A toothed-belt pulley at the end of a linear axis runs in this housing at 3000 rpm, pulled toward the axis with 320 N. From the pulley's axis and the belt's mid-plane: two ball bearings, 19 mm outside and 6 mm wide, have their inner faces 9 mm either side. The pulley goes in with both bearings from the motor's side. There a coupling housing closes it at 18 mm, with a 2 mm long spigot of 18.97 mm diameter and M3 holes at 45° on a 24 mm circle; a spring washer lies between spigot and bearing. The axis's end plate stands 22 mm from the pulley's axis. It has M3 holes 13 mm either side of the mid-plane, 5.5 mm above and below the axis, and 3 mm dowels at the same width, 16 mm below. The belt, 15 mm wide and 15 mm over both runs, leaves through it. We need 500 a year.

Both bearings must line up, so they share one 19 mm bore, cut from the motor's side in a single set-up. The block is milled from 6061-T6 bar, 43 x 36 x 45 mm.
- The bore is 33 mm deep. A 17 mm opening behind it leaves a 1 mm shoulder for the far bearing's outer ring, and the washer pushes the bearings toward it.
- The belt's window is 17 mm wide and 18 mm high, which clears the belt by 1 mm at the sides and 1.5 mm above and below. It ends 0.5 mm short of each bearing, so both seats stay whole.
- The belt pulls the block against the end plate, so the four M3 threads there, 7 mm deep, don't carry its load.
- The dowel holes are reamed to 3.03 mm, a sliding fit, so that the block can be taken off and put back in place.
- The coupling housing's threads leave 1 mm of wall to the bore.

The part in build123d (millimetres):

```python
"""Pulley block."""

import math
from build123d import *

PITCH = {2.5: 0.45, 3: 0.5, 4: 0.7}
DOWEL_D = 3
DOWEL_SLIP = DOWEL_D + 0.03
REAM_STOCK, REAM_SHORT = 0.2, 0.6
LEAD_IN = 0.4
AXIS_X, AXIS_Z = -32, 27.5  # motor and drive pulley
PULLEY_W = 15.8
FLANGE_L = 1.1
BEARING_Y = PULLEY_W / 2 + FLANGE_L  # the bearings' inner faces
DRIVE_BEARING = (11.5, 16.4, 19, 6)  # 698: inner ring, shield, outside, width
PLATE_T = 10
WINDOW_W, WINDOW_H, WINDOW_R = 17, 18, 3  # the belt's way
HEAD_Y, HEAD_SCREW_Z, HEAD_DOWEL_Z, HEAD_TAP = 13, (22, 33), 11.5, 7  # the pulley block's screws and dowels
DOWEL_DEEP = 4.5
HEAD_H = 45
BLOCK_W, BLOCK_FRONT, BLOCK_EDGE, OPENING_D = 36, 21, 0.5, 17
BLOCK_BACK = -PLATE_T - AXIS_X
HOUSING_PCD = 24
HOUSING_TAP = 6.3
DOWN = (Align.CENTER, Align.CENTER, Align.MAX)
FACING = {"+x": (0, 90, 0), "-x": (0, -90, 0), "+y": (-90, 0, 0), "-y": (90, 0, 0), "+z": (0, 0, 0), "-z": (180, 0, 0)}


def at(x, y, z, facing="+z"):
    """A place whose own z points the way named."""
    return Location((x, y, z), FACING[facing])


def pair(span):
    return (-span / 2, span / 2)


def on_circle(d, angles=(45, 135, 225, 315)):
    return [(d / 2 * math.cos(math.radians(a)), d / 2 * math.sin(math.radians(a))) for a in angles]


def chamfered(u0, u1, v0, v1, low, high):
    """A rectangle's corners, the lower two cut by low and the upper two by high."""
    return [(u1 - low, v0), (u1, v0 + low), (u1, v1 - high), (u1 - high, v1), (u0 + high, v1), (u0, v1 - high), (u0, v0 + low), (u0 + low, v0)]


def outline(corners):
    """A face through corners (u, v), or (u, v, radius) where they are rounded."""
    with BuildSketch() as sketch:
        Polygon(*[c[:2] for c in corners], align=None)
        for u, v, radius in [c for c in corners if len(c) == 3]:
            fillet(sketch.vertices().sort_by_distance((u, v, 0))[0], radius)
    return sketch.sketch


def blind(d, depth):
    Cylinder(d / 2, depth, align=DOWN, mode=Mode.SUBTRACT)


def lead_in(d, size=LEAD_IN):
    Cone(d / 2, d / 2 + size, size, align=DOWN, mode=Mode.SUBTRACT)


def tapped(size, depth):
    """A blind thread, drilled three pitches deeper."""
    blind(size, depth)
    blind(size - PITCH[size], depth + 3 * PITCH[size])


def reamed(d, depth):
    """A blind dowel hole, drilled a little deeper than it is reamed."""
    blind(d, depth)
    blind(round(d) - REAM_STOCK, depth + REAM_SHORT)


BLOCK_OUTLINE = chamfered(-BLOCK_FRONT, BLOCK_BACK, -HEAD_H / 2, HEAD_H / 2, BLOCK_EDGE, BLOCK_EDGE)
BLOCK_BORE_DEEP = BLOCK_W / 2 + BEARING_Y + DRIVE_BEARING[3]

with BuildPart() as block:
    extrude(Plane.XZ * outline(BLOCK_OUTLINE), BLOCK_W / 2, both=True)
    chamfer(block.faces().filter_by(Axis.Y).edges(), LEAD_IN)
    with Locations(at(0, -BLOCK_W / 2, 0, "-y")):
        blind(DRIVE_BEARING[2], BLOCK_BORE_DEEP)
        blind(OPENING_D, BLOCK_W)
        lead_in(DRIVE_BEARING[2])
    with BuildSketch(Plane.YZ):
        RectangleRounded(WINDOW_W, WINDOW_H, WINDOW_R)
    extrude(amount=BLOCK_BACK, mode=Mode.SUBTRACT)
    with Locations(*[at(x, -BLOCK_W / 2, z, "-y") for x, z in on_circle(HOUSING_PCD)]):
        tapped(3, HOUSING_TAP)
    with Locations(*[at(BLOCK_BACK, y, z - AXIS_Z, "+x") for y in pair(2 * HEAD_Y) for z in HEAD_SCREW_Z]):
        tapped(3, HEAD_TAP)
    with Locations(*[at(BLOCK_BACK, y, HEAD_DOWEL_Z - AXIS_Z, "+x") for y in pair(2 * HEAD_Y)]):
        reamed(DOWEL_SLIP, DOWEL_DEEP)

result = block.part
```
